The spindle's water cooler needs a place low down in the open rear of a router's welded bed.

1. The only support is a cross tube 80 mm wide with a level top. Datum: the tube's centre line, at the cooler's mid-width.
2. The cooler's centre lies 60 mm ahead of the datum. Its foot is 440 mm wide and 230 mm deep, its body 280 mm deep. Four M6 screws, at ±205 mm across and ±100 mm along from its centre, go in from above.
3. Filled, it weighs 15.5 kg. Someone may also lean on the front edge with 500 N.
4. The bed's earth wire ends here on an M5 screw, 205 mm left of the cooler's centre and 135 mm ahead of it.
5. Nothing may stand out beyond the bed's end, 100 mm behind the datum.
6. Spilt water is likely. 300 a year.

A flat plate welded on top of the tube is enough. It is laser-cut from 6 mm S235, 440 × 300 mm with 10 mm corners, then tapped, and painted after welding against spilt water. The five threads are masked for this, and so is a 15 mm circle round the earth screw's hole: the wire needs bare metal, or a fault could leave the bed live. Once the wire is screwed down, the joint is painted over.

The length covers the cooler's 280 mm body and the earth screw ahead of its foot. The rear edge ends 90 mm behind the datum, inside the bed.

The front overhangs the tube's edge by 170 mm. A 500 N lean there gives 85 N·m, and over a section of 440 × 6² / 6 = 2,640 mm³ that is 32 MPa. No rib or second support is needed.

The thickness also gives the M6 screws six pitches of thread, so the cooler is fitted from above without nuts that nobody could reach underneath.

The two rear M6 holes lie right over the tube's rear edge, 40 mm behind the datum. A weld all along that edge would spoil their threads, so it runs only between them and stops 20 mm short of each hole's centre. The 370 mm that are left hold easily: the lean's 85 N·m, over the tube's 80 mm, pulls at them with 1.1 kN, or 3 N per millimetre. M6 × 10 screws through the cooler's 4 mm foot end flush with the plate's underside; longer ones would meet the tube.

The model below shows the threads as plain holes of their full diameter. Its comments give the sizes to cut for tapping, the masked areas and the rear weld's limits.

The part in FreeCAD (millimetres):

```python
"""Tank shelf. The origin is level with the tube's top, under the cooler's centre: 60 ahead of the tube's centre line. y runs to the rear, z up."""

import FreeCAD as App
import Part
from FreeCAD import Vector

UP = Vector(0, 0, 1)
CROSS_TUBE = (80, 80, 4)
TIE_Z = 193
SHELF, SHELF_T, SHELF_X, SHELF_Y = (440, 300), 6, -250, 2700  # the cooler is filled in place, at the open rear
SHELF_Z = TIE_Z + CROSS_TUBE[1] / 2
FRAME_EARTH = (SHELF_X - 205, SHELF_Y - 135, SHELF_Z + SHELF_T)
COOLER_SCREWS = [(x, y) for x in (-205, 205) for y in (-100, 100)]


def datum(origin, points):
    """Lets features be sized from the machine's layout, while the piece keeps this point as its origin."""
    return [Vector(*p) - Vector(*origin) for p in points]


def holes(points, side, d, depth):
    """Holes drilled from that side."""
    return [Part.makeCylinder(d / 2, depth, Vector(*p), side * -1) for p in points]


shelf = Part.makeBox(*SHELF, SHELF_T, Vector(-SHELF[0] / 2, -SHELF[1] / 2, 0))
corners = [e for e in shelf.Edges if abs(e.CenterOfMass.z - SHELF_T / 2) < 0.01]
shelf = shelf.makeFillet(10, corners)

# The weld along the tube's rear edge runs only from x = -185 to 185, clear of the rear threads. Paint follows, with all five threads masked
threads = holes([(x, y, SHELF_T) for x, y in COOLER_SCREWS], UP, 6, SHELF_T)  # M6: cut 5, then tapped
threads += holes(datum((SHELF_X, SHELF_Y, SHELF_Z), [FRAME_EARTH]), UP, 5, SHELF_T)  # M5: cut 4.2, then tapped; a 15 circle round it is masked too
shelf = shelf.cut(threads)

result = shelf
Part.show(result)
```
